The cover of a small IP65 control box swings on a two-leaf hinge, and this is the leaf fixed to the box. Work from the pin's axis and the middle of the hinge's length. The box has a flat seat 41.6 mm wide, 4.7 mm from the axis, with M5 threads 13.5 mm from the axis at ±13 along it, for countersunk screws with 9.2 mm heads. The pin is 4 mm, 40 long, with a knurl 0.2 over size on its last 8 mm; it must stay fixed in your leaf. The cover's leaf has 9 mm knuckles filling −20.5 to −10.25 and 0 to 10.25, less a little play; plus is to the left as you face the hinge from outside with the cover uppermost. The cover opens to 180° and weighs 150 g, but if pressure builds up inside, the hinge has to hold about 60 N pulling the cover straight off. Quantity: 2,000 a year.

Apart from notches and holes the section is the same all along, so I have it extruded in 6063-T6, saw it to 41 mm, notch it and anodise it. That is far less cutting than milling a round knuckle on a flat leaf.

The leaf is 4.5 thick because of the screws: a 90° countersink 10 wide takes 2.25 mm and leaves as much again of straight hole. It reaches 19 mm from the pin. The knuckle is 9 mm across and stands 0.2 off the seat, so only the flat back bears on the box.

Two notches, 5 mm deep from the axis, clear the other leaf's knuckles by 0.5, and run 0.15 mm past their nominal ends. The bore is reamed to 3.98, so the pin's knurl bites and holds.

Strength is ample. The 60 N acts 2.45 mm off the leaf's middle, and 147 N mm over 20 mm of knuckle width, with the pull itself added, gives about 3 MPa.

The model, in CadQuery:

```python
"""Body leaf."""

import cadquery as cq

EDGE_BREAK = 0.3
HINGE_L, LEAF_W, LEAF_T = 41, 19, 4.5
KNUCKLES, KNUCKLE_R, KNUCKLE_GAP, NOTCH_DEPTH = 4, 4.5, 0.3, 5
PIN_STANDOFF = KNUCKLE_R + 0.2
PIN_TIGHT_D = 3.98
HINGE_SCREW_OFFSET, HINGE_SCREW_YS = 13.5, (-13, 13)
HINGE_SINK_D = 10
HINGE_HOLE_D = 5.5


def leaf_blank():
    """The hinge extrusion: the pin at the origin, the leaf along +X, its back toward -Y."""
    back = -PIN_STANDOFF
    front = back + LEAF_T
    return (
        cq.Workplane("XY", origin=(0, 0, -HINGE_L / 2))
        .moveTo(0, -KNUCKLE_R)
        .lineTo(3.5, back)
        .lineTo(LEAF_W, back)
        .lineTo(LEAF_W, front)
        .lineTo((KNUCKLE_R**2 - front**2) ** 0.5, front)
        .threePointArc((-KNUCKLE_R, 0), (0, -KNUCKLE_R))
        .close()
        .extrude(HINGE_L)
        .edges(cq.selectors.NearestToPointSelector((KNUCKLE_R, front, 0)))
        .fillet(1)
    )


def leaf_notches():
    """(from, to) along the pin where the other leaf's knuckles lie."""
    pitch = HINGE_L / KNUCKLES
    return [(-HINGE_L / 2 + k * pitch - KNUCKLE_GAP / 2, -HINGE_L / 2 + (k + 1) * pitch + KNUCKLE_GAP / 2) for k in range(0, KNUCKLES, 2)]


bore = PIN_TIGHT_D

leaf = leaf_blank()
for start, end in leaf_notches():
    leaf = leaf.cut(
        cq.Workplane("XY", origin=(0, 0, start))
        .box(2 * NOTCH_DEPTH, 4 * KNUCKLE_R, end - start, centered=(True, True, False))
    )

# The pin bore, with a chamfer that leads into it
leaf = leaf.faces(">Z").workplane(origin=(0, 0, 0)).cskHole(bore, bore + 2 * EDGE_BREAK, 90)

leaf = (
    leaf.copyWorkplane(cq.Workplane("ZX", origin=(HINGE_SCREW_OFFSET, LEAF_T - PIN_STANDOFF, 0)))
    .pushPoints([(z, 0) for z in HINGE_SCREW_YS])
    .cskHole(HINGE_HOLE_D, HINGE_SINK_D, 90)
)

result = leaf
```
